Design the tyre for a magnetic crawler that climbs wet, rusty ship steel. Grip is what keeps it up.

It sits on an aluminium rim, 232 mm across and 50 mm wide, with plain edges. The axle must stand 128 mm above the steel before the magnets pull, because that sets their gap. The wheel arch is 138 mm above the axle. The worst load is 3,300 N on one tyre, on a curved hull, with 100 N m of drive torque in either direction. It must not creep or peel on the rim.

Water, salt, paint flakes and grit get under it all day. Four wheels per crawler, 60 crawlers a year: 240 tyres. The same tyre goes on every wheel, whichever way round.

Grip in the wet and a fixed ride height lead to a solid tyre: an air tyre would let the magnet gap change with its pressure. I use natural rubber, moulded straight onto the rim. It is 12 mm thick, which brings 232 mm up to 256.

The bond has strength to spare. 100 N m at 116 mm radius is 862 N, and it passes only where the tyre stands on the steel. Flattened by 1.5 mm, the tyre touches over a length of about 39 mm. 862 N over 39 x 50 mm is 0.44 MPa, or 0.9 MPa where a curved hull bears on only half the width. Rubber cured onto a grit-blasted rim with a bonding agent holds several MPa; without the agent it hardly holds on aluminium. The wheel load adds shear at the rim's edges as it squeezes the rubber sideways, so look there first for peeling.

The tread has 34 chevron grooves that run out at both edges, 2.5 mm deep midway along each arm and 2.1 mm at the point and the edges, so water has a way out from under the tyre. They leave at least 9.5 mm of solid rubber below. Measured round the tyre, each groove narrows from up to 3.2 mm at the top to 1.2 mm at the foot (2.5 and 0.9 mm square across the groove), which helps it off the mould and lets grit fall out. The tread ring is split into four segments that draw outward, and the rubber gives where a groove leaves at a slant. The outer edges are rounded to 2 mm.

CAD program (CadQuery, mm):

```python
"""Tyre."""

import cadquery as cq

TYRE_D = 256
TYRE_W = 50
TYRE_EDGE = 2
AXLE_Z = TYRE_D / 2
CHEVRONS, CHEVRON_RISE, GROOVE_TOP, GROOVE_FOOT, GROOVE_DEEP = 34, 20, 3.2, 1.2, 2.5
RIM_D = 232


def tread_groove():
    """One chevron at +x; its point leads toward +y."""
    def across(z):
        a = CHEVRON_RISE / AXLE_Z * (0.5 - abs(z) / (TYRE_W / 2))
        out, flare = 1, (GROOVE_TOP - GROOVE_FOOT) / 2 / GROOVE_DEEP
        corners = [
            (AXLE_Z - GROOVE_DEEP, -GROOVE_FOOT / 2),
            (AXLE_Z + out, -GROOVE_TOP / 2 - flare * out),
            (AXLE_Z + out, GROOVE_TOP / 2 + flare * out),
            (AXLE_Z - GROOVE_DEEP, GROOVE_FOOT / 2),
        ]
        return cq.Wire.makePolygon([cq.Vector(r, t + a * AXLE_Z, z) for r, t in corners], close=True)

    return cq.Solid.makeLoft([across(z) for z in (-TYRE_W / 2 - 1, 0, TYRE_W / 2 + 1)], True)


groove = tread_groove()
grooves = cq.Workplane("XY").polarArray(0, 0, 360, CHEVRONS).eachpoint(groove)

result = (
    cq.Workplane("XY", origin=(0, 0, -TYRE_W / 2))
    .circle(AXLE_Z)
    .circle(RIM_D / 2)
    .extrude(TYRE_W)
    .edges(cq.selectors.RadiusNthSelector(-1))
    .fillet(TYRE_EDGE)
    .cut(grooves)
)
```
